- Function: passes a micro servo's motion to a small tilting camera, 1:1 and in the opposite sense, over ±60°.
- Reference: servo axis, and the outer face of the servo's horn.
- Horn: 14 mm across, two M2 threads at 5 mm either side of the axis, in line across the direction to the camera.
- Mating gear: on the camera's cradle, axis 27 mm away, module 1.5, 20° teeth, in the same plane. One of its teeth points at the servo when the camera looks level.
- A fixed arm stands 2.8 mm in front of the horn's face, with an opening 15.5 mm across on the servo's axis.
- The assembly slides into a 50 mm bore, which leaves 20 mm around the axis here.
- Peak torque 0.2 N m, rated 0.07 N m.
- Dry air, no grease.
- 60 a year.

A ratio of 1:1 over 27 mm with module 1.5 means 18 teeth. The tips reach 15 mm from the axis and pass the bore.

The gear is a plain disc 2.5 mm thick, which leaves 0.3 mm to the fixed arm. At 0.2 N m the teeth carry 0.2 / 0.0135 = 15 N, or about 13 MPa at the root. PA12 bears that and runs dry, so it can be printed.

Printed flanks aren't exact, so the teeth are thinned for 0.3 mm of backlash in the pair. The camera then has slight play, about 1.3°, but the gears can't jam.

The teeth are turned by half a step, 10°, so that a gap faces the mating tooth when the camera is level. Two 2.4 mm holes take the horn's screws, and no central hole is needed.

CAD program (CadQuery, mm):

```python
"""Servo pinion. Drawn about the servo's axis, which is x. The horn's outer face is at x = -12, and the camera lies toward -y."""

import math
import cadquery as cq

SIDES = (1, -1)
CLEAR = {2: 2.4, 2.5: 2.9, 2.9: 3.4, 3: 3.4, 3.5: 4, 4: 4.5, 4.2: 4.5, 5: 5.5, 6: 6.6, 10: 10.2}  # clearance holes
GEAR_MODULE = 1.5
GEAR_TEETH = 18
BACKLASH = 0.3
GEAR_X = (12, 14.5)
GEAR_SPAN = GEAR_MODULE * GEAR_TEETH
HORN_X = -GEAR_X[0]
HORN_SCREW_R = 5


def polar(r, angle):
    return r * math.cos(math.radians(angle)), r * math.sin(math.radians(angle))


def gear_plan(plan, phase=0):
    """Involute teeth of 20 degrees, each thinner by half the backlash."""
    pitch, step = GEAR_SPAN / 2, 360 / GEAR_TEETH
    base, tip, root = pitch * math.cos(math.radians(20)), pitch + GEAR_MODULE, pitch - 1.25 * GEAR_MODULE
    roll = lambda r: math.degrees(math.tan(math.acos(base / r)) - math.acos(base / r))
    half = lambda r: step / 4 - math.degrees(BACKLASH / 4 / pitch) + roll(pitch) - roll(max(r, base))
    for k in range(GEAR_TEETH):
        on = lambda r, s, tooth=k: polar(r, phase + tooth * step + s * half(r))
        plan = plan.lineTo(*on(root, -1)) if k else plan.moveTo(*on(root, -1))
        plan = (
            plan.lineTo(*on(base, -1))
            .threePointArc(on(pitch, -1), on(tip, -1))
            .lineTo(*on(tip, 1))
            .threePointArc(on(pitch, 1), on(base, 1))
            .lineTo(*on(root, 1))
        )
    return plan.close()


pinion = (
    gear_plan(cq.Workplane("YZ", origin=(HORN_X, 0, 0)), 180 / GEAR_TEETH)
    .extrude(-(GEAR_X[1] - GEAR_X[0]))
    .pushPoints([(0, s * HORN_SCREW_R) for s in SIDES])
    .hole(CLEAR[2], 3)
)

result = pinion
```
